The flight camera of a racing drone comes with an open rear. Design the cover that closes it and also anchors the tilt lock.

Datum: the centre of the camera's rear face, with distances measured rearward and up. The face is 26 x 26 mm with 3 mm corners. It has four M2 threads, 6.2 mm deep, at ±10.6 mm across and ±9.8 mm up. A circuit board, 18 x 22 mm, lies flush in the face and must be kept in. Its socket, 7 x 3.5 mm, stands 4 mm out, 7 mm above centre, and a plug must reach it from behind.

One M2 lock screw enters from each side, 3.2 mm behind the face and 4.8 mm above centre. It reaches 3.4 mm in and is tightened often.

The camera tilts from 25 to 70° up about an axis 3.6 mm ahead of the face. The floor lies 18.5 mm below that axis. Volume: 300 a year.

The lock screws set the depth. Each needs a metal thread, because it is tightened often, so a 3 mm hole in each side takes a melted-in M2 insert 4 mm long. A cover 6.4 mm deep puts that hole in the middle of its thickness, with 1.7 mm of plastic in front and behind.

The outline follows the camera's 26 mm square. As the camera tilts, the lower rear edge swings at 16.4 mm from the axis and clears the floor by 2.1 mm.

Inside is a 16 x 21 mm pocket over a 1.6 mm floor. It is smaller than the board, so its rim traps the board's edges. An 8 x 4.5 mm opening lets the plug through to the socket. Four 2.4 mm holes take M2 x 12 screws, which engage the camera by 5.6 mm.

It is printed in PETG on its rear face with the pocket upward, so the pocket needs no support. At 300 a year a mould isn't worth its price.

The part in CadQuery (millimetres):

```python
"""Camera back. The origin is on the tilt axis, 3.6 mm ahead of the middle of the camera's rear face; x forward along the lens, y left, z up."""

import math
import cadquery as cq

SIDES = (-1, 1)
M2_FREE = 2.4
LOCK_R, LOCK_ANGLE = 8.3, 145  # lock screw: distance from the tilt axis, and angle up from the lens's forward direction
LOCK_X, LOCK_Z = LOCK_R * math.cos(math.radians(LOCK_ANGLE)), LOCK_R * math.sin(math.radians(LOCK_ANGLE))
CAMERA_W, CAMERA_R, CASE_X, BACK_X, BACK_FLOOR = 26, 3, -3.6, -10, 1.6
CAMERA_ROOM = (18, 22)
BACK_SCREW = (10.6, 9.8)
CAMERA_PLUG_Z, CAMERA_PLUG = 7, (8, 4.5)
INSERT_D, INSERT_L = 3, 4

back = (
    cq.Workplane("YZ", origin=(BACK_X, 0, 0))
    .rect(CAMERA_W, CAMERA_W)
    .extrude(CASE_X - BACK_X)
    .edges("|X")
    .fillet(CAMERA_R)
    .faces("<X")
    .workplane(origin=(BACK_X, 0, 0))
    .rarray(2 * BACK_SCREW[0], 2 * BACK_SCREW[1], 2, 2)
    .hole(M2_FREE)
)

plug = (
    cq.Workplane("YZ", origin=(BACK_X, 0, CAMERA_PLUG_Z))
    .rect(*CAMERA_PLUG)
    .extrude(CASE_X - BACK_X)
    .edges("|X")
    .fillet(1)
)
room = (
    cq.Workplane("YZ", origin=(BACK_X + BACK_FLOOR, 0, 0))
    .rect(CAMERA_ROOM[0] - 2, CAMERA_ROOM[1] - 1)  # its rim keeps the board in
    .extrude(CASE_X - BACK_X)
    .edges("|X")
    .fillet(1.5)
)
back = back.cut(plug).cut(room)

for side in SIDES:
    lock_hole = (
        cq.Workplane("XZ", origin=(LOCK_X, side * CAMERA_W / 2, LOCK_Z))
        .circle(INSERT_D / 2)
        .extrude(side * (INSERT_L + 1))
    )
    back = back.cut(lock_hole)

result = back
```
